- Cross member of a haul truck's radiator hood, used at the foot and at the head of the grille.
- The hood's steel sides have inner faces 3,084 mm apart.
- Datum: the rear face of the grille sheets, which the part supports. The radiator's end tanks begin 120 mm behind it.
- Lower place: the end tank is 260 mm high, and the part may not stand before the core above it.
- Upper place: the walkable hood top, 6 mm plate, rests on it. Allow 1.5 kN at mid span.
- Three grille sheets weigh about 110 kg together.
- Hot air, dust and vibration.
- Yearly: 200.

Both places ask for a straight beam between the hood's sides, so one length of tube serves both. It is 60 × 200 × 4 mm in S355, sawn square to 3,084 mm, with the 200 mm side upright.

Upright, it is stiff under a person: 1.5 kN at mid span bends it 0.5 mm, at 13 MPa. At the foot its 200 mm stay in front of the end tank and leave the core free. The 60 mm of depth leave 60 mm to the radiator.

The flat front face gives the grille sheets a seat to be welded to. Rectangular tube needs no folding or stiffeners, and holds its shape in the heat of welding.

CAD program (CadQuery, mm):

```python
"""Grille rail. x runs forward from the truck's rear axle, y to the left and z up: the rear face of the grille sheets is at x = 9620, and z = 0 is the rail's own mid-height."""

import cadquery as cq

HOOD_X = (9000, 9620)
HOOD_Y = 1550
HOOD_T = 8

w, h, wall = 60, 200, 4
r = 2 * wall
length = 2 * (HOOD_Y - HOOD_T)

bore = (
    cq.Workplane("XY")
    .box(w - 2 * wall, length, h - 2 * wall)
    .edges("|Y")
    .fillet(r - wall)
)

result = (
    cq.Workplane("XY")
    .box(w, length, h)
    .edges("|Y")
    .fillet(r)
    .cut(bore)
    .translate((HOOD_X[1] - 30, 0, 0))
)
```
